Side wall of an open battery bay under a drone, one on the left and one on the right.

- Datum: the deck's top, at the middle of the wall's outer face.
- Deck: three 4.5 mm holes, 33 mm outboard of that face, at 0 and 84 mm fore and aft.
- Two stays press on the outer face. Their M3 screws are 63.7 mm up, at 45 and 79 mm fore and aft; their pads are 11 mm high.
- The front wall's flange lies on the inner face, with M3 screws 92.5 mm forward, 20 and 92 mm up.
- Pack: 150 x 190 x 105 mm, 4.3 kg, strapped to the deck. Air should reach it.
- Load: half of 130 N forward from the front wall; 130 N sideways, mostly into the stays.
- Every gram counts. One design for both sides is wanted.
- 100 a year.

A wall that is mostly air cools the pack and saves mass, and a laser cuts windows at no tool cost. I use 1.5 mm 5052 sheet, which bends without cracking.

The wall is 200 mm long and 108 mm high, just above the pack. Its foot is folded 40 mm outward, so the deck's bolts are clear of the pack.

Ten windows take out half of the wall's area. Diagonals 5 mm wide part the outer ones into triangles, which keep the frame from racking when the front wall pushes forward. Between the two rows runs a rail 12 mm high, at the stays' height, so their 11 mm pads bear on whole metal.

The front wall's holes are repeated at the rear. That makes the piece symmetrical, and the same one turned round serves the other side. The end posts are 16 mm wide, to back the front wall's flange.

The part in FreeCAD (millimetres):

```python
"""Bay side."""

import math
import FreeCAD as App
import Part
from FreeCAD import Vector

CLEAR = {2: 2.4, 3: 3.4, 4: 4.5, 5: 5.5}
SKID_Z = 15
LEG_Y = 62
LEG_SPLAY = 22
SHEET, BEND_R = 1.5, 1.5
TRAY_Z = 240
TRAY_BOLT_X, TRAY_BOLTS = 118, (-84, 0, 84)
CAGE_X, CAGE_Y, CAGE_H, CAGE_RAIL, CAGE_BAR, CAGE_FOOT, CAGE_FLANGE = 85, 100, 108, 63.5, 7, 40, 16
CAGE_POST, CAGE_BOLT_Y, CAGE_BOLTS = 28, -92.5, (20, 92)
STAY_AT = 313
STAY_BOLT_Y = 17
DECK_Z = TRAY_Z + SHEET
STAY_Z = SKID_Z + STAY_AT * math.cos(math.radians(LEG_SPLAY))


def bent_sheet():
    """The upright sheet and its foot, with the bend between them."""
    points = [(-SHEET, 0), (CAGE_FOOT, 0), (CAGE_FOOT, SHEET), (0, SHEET), (0, CAGE_H), (-SHEET, CAGE_H), (-SHEET, 0)]
    section = Part.Face(Part.makePolygon([Vector(x, -CAGE_Y, z) for x, z in points]))
    sheet = section.extrude(Vector(0, 2 * CAGE_Y, 0))
    for corner, radius in ((Vector(-SHEET, 0, 0), BEND_R + SHEET), (Vector(0, 0, SHEET), BEND_R)):
        sheet = sheet.makeFillet(radius, [e for e in sheet.Edges if e.CenterOfMass.distanceToPoint(corner) < 0.01])
    return sheet


def window(points):
    """A window through the sheet with rounded corners, from its corners as (y, z)."""
    corners = [Vector(0, y, z) for y, z in points]
    prism = Part.Face(Part.makePolygon(corners + corners[:1])).extrude(Vector(-SHEET, 0, 0))
    return prism.makeFillet(2, [e for e in prism.Edges if e.BoundBox.XLength > SHEET / 2])


def truss_windows(bays):
    """A window in each bay (from, to, low, high, rising), parted into two triangles by a diagonal bar unless rising is 0."""
    windows = []
    for y0, y1, z0, z1, rising in bays:
        if not rising:
            windows.append(window([(y0, z0), (y1, z0), (y1, z1), (y0, z1)]))
            continue
        # half the bar's width, measured along y and along z
        half = (CAGE_BAR - 2) / 2 * math.hypot(y1 - y0, z1 - z0)
        dy, dz = rising * half / (z1 - z0), half / (y1 - y0)
        # the bar climbs from start to stop
        start, stop = (y0, y1) if rising > 0 else (y1, y0)
        windows.append(window([(start, z1), (start, z0 + dz), (stop - dy, z1)]))
        windows.append(window([(stop, z0), (stop, z1 - dz), (start + dy, z0)]))
    return windows


def side_openings():
    """Windows and holes of the bay's side, as (y, z)."""
    end, low, high = CAGE_Y - CAGE_FLANGE, (CAGE_BAR + 3, CAGE_RAIL - CAGE_BAR + 1), (CAGE_RAIL + CAGE_BAR - 1, CAGE_H - CAGE_BAR)
    post = CAGE_POST + CAGE_BAR
    openings = truss_windows([(-end, -post, *low, 1), (post, end, *low, -1), (-CAGE_POST, CAGE_POST, *low, 0),
                              (-end, -post, *high, -1), (post, end, *high, 1), (-CAGE_POST, CAGE_POST, *high, 0)])
    holes = [(CAGE_BOLT_Y, z) for z in CAGE_BOLTS] + [(LEG_Y + dy, STAY_Z - DECK_Z) for dy in (-STAY_BOLT_Y, STAY_BOLT_Y)]
    for side in (-1, 1):
        for y, z in holes:
            openings.append(Part.makeCylinder(CLEAR[3] / 2, SHEET, Vector(0, side * y, z), Vector(-1, 0, 0)))
    return openings


side = bent_sheet()
side = side.cut(side_openings())
side = side.cut([Part.makeCylinder(CLEAR[4] / 2, SHEET, Vector(TRAY_BOLT_X - CAGE_X, y, 0)) for y in TRAY_BOLTS])

result = side
Part.show(result)
```
